A flail head hangs from a cross beam, a 60 x 60 mm square tube. At each end of the beam a leg must reach down to the head's pivot. Take the tube's axis as datum. The pivot lies 45 mm behind and 185 below it; a second point, which limits the head's rocking, lies 30 ahead and 130 below. At both points an M12 bolt clamps a 25 mm bush against the leg's outer face, and a rib of the head moves there 1 mm away, so that face must stay flat and clear. Worst case: the tracks push the head against a stump with 7 kN, fore and aft, all through one pivot. 160 legs a year.

The leg is a flat plate that also caps the tube's end, so nothing stands out towards the moving rib. It is laser-cut from 8 mm S355.

Its outline is drawn tight round four points. At the two bolts it has a 22 mm radius, which leaves 15 mm of steel round each 13.5 mm hole. At the top it reaches 38 mm from the beam's axis, 8 mm past the tube, for a fillet weld.

The stump decides the width. Just under the tube the leg is about 89 mm wide; 7 kN on a 155 mm lever gives 1,085 N m, or 103 MPa against a yield of 355.

A 10 mm hole on the tube's axis vents the closed beam during welding and coating.

The part in CadQuery (millimetres):

```python
"""Beam leg."""

import math
import cadquery as cq

CLEAR = {3: 3.2, 6: 6.6, 8: 9, 10: 11, 12: 13.5, 16: 17.5}
PITCH_PIVOT = (270, 90)
PITCH_STOP = (195, 145)
RIB_BOLTS = [PITCH_STOP, PITCH_PIVOT]
BEAM = 60
BEAM_AT = (225, 275)
BEAM_LEG_T = 8


def minus(a, b):
    return tuple(p - q for p, q in zip(a, b))


def heading(a, b):
    return math.degrees(math.atan2(b[1] - a[1], b[0] - a[0]))


def on_circle(circle, angle):
    u, v, radius = circle
    return (u + radius * math.cos(math.radians(angle)), v + radius * math.sin(math.radians(angle)))


def hull(circles):
    """A shape drawn tight round circles (u, v, radius), listed anticlockwise."""
    pairs = list(zip(circles, circles[1:] + circles[:1]))
    normals = [heading(a, b) - math.degrees(math.acos((a[2] - b[2]) / math.dist(a[:2], b[:2]))) for a, b in pairs]
    shape = cq.Workplane("XY").moveTo(*on_circle(circles[0], normals[0]))
    for (a, b), normal, following in zip(pairs, normals, normals[1:] + normals[:1]):
        middle = normal + (following - normal) % 360 / 2
        shape = shape.lineTo(*on_circle(b, normal)).threePointArc(on_circle(b, middle), on_circle(b, following))
    return shape.close()


bolts, edge = [minus(at, BEAM_AT) for at in RIB_BOLTS], BEAM / 2 - 2
leg = (
    hull([(*bolts[0], 22), (*bolts[1], 22), (edge, edge, 10), (-edge, edge, 10)])
    .pushPoints(bolts)
    .circle(CLEAR[12] / 2)
    .pushPoints([(0, 0)])
    .circle(10 / 2)  # vent
    .extrude(BEAM_LEG_T / 2, both=True)
)

result = leg
```
